Each leg of a current transformer's steel core needs a coil former: two per transformer, 40,000 a year. It carries 40 turns of 1.5 mm wire in one layer, 1.7 mm thick, under 0.3 mm tape, and insulates the core from a busbar tested at 3 kV.

Millimetres from the coil's centre, y toward the pole face, z away from the bar. The leg is 18 in x and 12 in z, straight from y -36 to the pole at 52.5. The case leaves x ±14, z -10.5 to 16.5. A rib ending at y 39.9 and a wall at 42–44, with a 22x16 passage, fix it lengthwise. Beyond it the case parts; the core must stay covered and its pole faces touch.

The coil's start, sleeved to 2.4, leaves toward -y on an x side, z -4.5. Film lies flat along -z. V-0, up to 50 °C.

One seamless tube carries the coil, then covers the core past the case's joint. It ends 0.6 mm short of the pole face, so it cannot hold the steel apart.

It is injection moulded in PBT-GF30 V-0, whose glass keeps thin walls stiff under a tight winding. Two side cores meet in the middle of the bore. There it is 0.4 mm clear of the steel all round; it widens by 0.5° a side toward both ends, where the wall is about 1 mm.

Two flanges stand 64.5 mm apart, which gives each of the 40 turns 1.61 mm. They are 19.6 mm high, level with the tape (15.6 + 2 x 2.0), so the film lies flat. A third flange, 1.5 mm thick, sits between the case's rib and end wall with 0.6 mm of play.

The tube's edges are rounded to 1.5 mm for the wire. The front flange has 3.6 mm slots for the sleeved start.

The model, in CadQuery:

```python
"""Bobbin. Two flanges bound the coil, a third stops on the case's end wall, and the tube runs on past the case's joint."""

import cadquery as cq

WALL = 2
SPLIT = 112
PLAY = 0.2
DRAFT = 1
RIB_DRAFT = 0.6
CORE_BUILD = 12
CORE_W = 18
CUT_Y = 120.5
CORE_PLAY = 0.4
CORE_SIDE = CORE_W / 2 + CORE_PLAY
COIL_Y, COIL_L, COIL_T, WRAP_T = 68, 64.5, 1.7, 0.3
TUBE_W, TUBE_H, TUBE_R, BORE_R, BORE_DRAFT = 21.6, 15.6, 1.5, 0.3, 0.5
FLANGE_W, FLANGE_H, FLANGE_T, LEAD_SLOT, LEAD_Z = 26.6, TUBE_H + 2 * (COIL_T + WRAP_T), 1.5, 3.6, 4.5
STOP_Y, SLEEVE_Y = SPLIT - WALL - 2 * PLAY - FLANGE_T, CUT_Y - 0.6


def pad(y0, y1, z, width, x0, x1, angle=DRAFT):
    """A rectangle from y0 to y1 about height z, drawn from x0 to x1 and narrowing on the way."""
    return (
        cq.Workplane("YZ", origin=(x0, (y0 + y1) / 2, z))
        .rect(y1 - y0, width)
        .extrude(x1 - x0, taper=angle)
    )


front, end = -COIL_L / 2 - FLANGE_T, SLEEVE_Y - COIL_Y

bobbin = pad(front + FLANGE_T / 2, end, 0, TUBE_H, 0, TUBE_W / 2, angle=RIB_DRAFT)
bobbin = bobbin.faces(">X").edges("|Y").fillet(TUBE_R)
for y in (front, COIL_L / 2, STOP_Y - COIL_Y):
    bobbin = bobbin.union(pad(y, y + FLANGE_T, 0, FLANGE_H, 0, FLANGE_W / 2, angle=RIB_DRAFT))
# slot for the coil's start
bobbin = bobbin.cut(pad(front - 1, -COIL_L / 2 + 1, -LEAD_Z, LEAD_SLOT, FLANGE_W / 2, TUBE_W / 2))
bobbin = bobbin.mirror("YZ", union=True)

# the bore widens toward both ends
bore = (
    cq.Workplane("ZX", origin=(0, (front + end) / 2, 0))
    .placeSketch(cq.Sketch().rect(CORE_BUILD + 2 * CORE_PLAY, 2 * CORE_SIDE).vertices().fillet(BORE_R))
    .extrude((end - front) / 2 + 1, both=True, taper=-BORE_DRAFT)
)

result = bobbin.cut(bore)
```
